The thumb of an air-driven glove sits in a pocket made of two halves that meet along the pad of the thumb. Yours is the half that faces the index finger; its mirror twin closes the other side.

The upper edge is sewn to the thumb's back cloth, 12.5 mm from the centre line. That cloth ends in half an ellipse 21 mm long. Measured back from the end, it folds at 26 and at 42 mm, by 37° each. A 3 mm foam layer lies under the cloth. Thumbs are up to 21 mm thick.

When the glove opens the hand, the whole pocket is pulled with about 4 N. It is worn on bare skin, and the user should still feel what the thumb touches. 30,000 a year.

One half of the pocket is a quarter of an oval tube, closed at the nose. It is cut flat from neoprene and shaped over a form. The seam along the pad helps here: a thumb's nose is long and deep, and two pieces take that shape with less easing than one.

From the centre line it reaches 12.5 mm to the side, where it meets the back cloth, and 24 mm down, where it meets its twin. With a 1 mm wall that leaves 23 mm of depth. A 21 mm thumb and 3 mm of foam fill it with a slight stretch.

The length is 40.5 mm, of which the last 21 mm is the nose, matched to the cloth. The mouth ends 1.5 mm short of the fold at 42 mm, so the pocket bends at one joint only. The thin wall keeps some feeling in the thumb.

The part in CadQuery (millimetres):

```python
"""Inner thumb pocket. y runs from the mouth, 40.5 mm behind the end of the back cloth, to the nose; z = 0 is the cloth's underside, and +x faces the index finger."""

import math

import cadquery as cq

POCKET_WALL = 1
STRIP_W = 25  # cloth along a digit
THUMB_NOSE = 21
THUMB_DEPTH = 24
THUMB_POCKET_L = 40.5
THUMB_POCKET = (THUMB_POCKET_L, THUMB_NOSE, THUMB_DEPTH)


def finger_form(length, nose, depth, start=-90, arc=360, inset=0, behind=0):
    """A finger of oval section along y, with a rounded tip, less inset all round; start and arc run from +x downward."""
    r = STRIP_W / 2 - inset
    stretch = (nose - inset) / r
    near, far = -behind / stretch, (length - nose) / stretch
    mid = r * math.sqrt(0.5)
    finger = (
        cq.Workplane("XY")
        .moveTo(0, near)
        .lineTo(r, near)
        .lineTo(r, far)
        .threePointArc((mid, far + mid), (0, far + r))
        .close()
        .revolve(arc, (0, 0, 0), (0, 1, 0))
        .rotate((0, 0, 0), (0, 1, 0), start)
    )
    oval = cq.Matrix([[1, 0, 0, 0], [0, stretch, 0, 0], [0, 0, (depth - inset) / r, 0], [0, 0, 0, 1]])
    return cq.Workplane(obj=finger.val().transformGeometry(oval))


inner = True
sizes = THUMB_POCKET
start = 0 if inner else 90
arc = 90

result = finger_form(*sizes, start, arc).cut(
    finger_form(*sizes, start - 20, arc + 40, POCKET_WALL, 1)
)
```
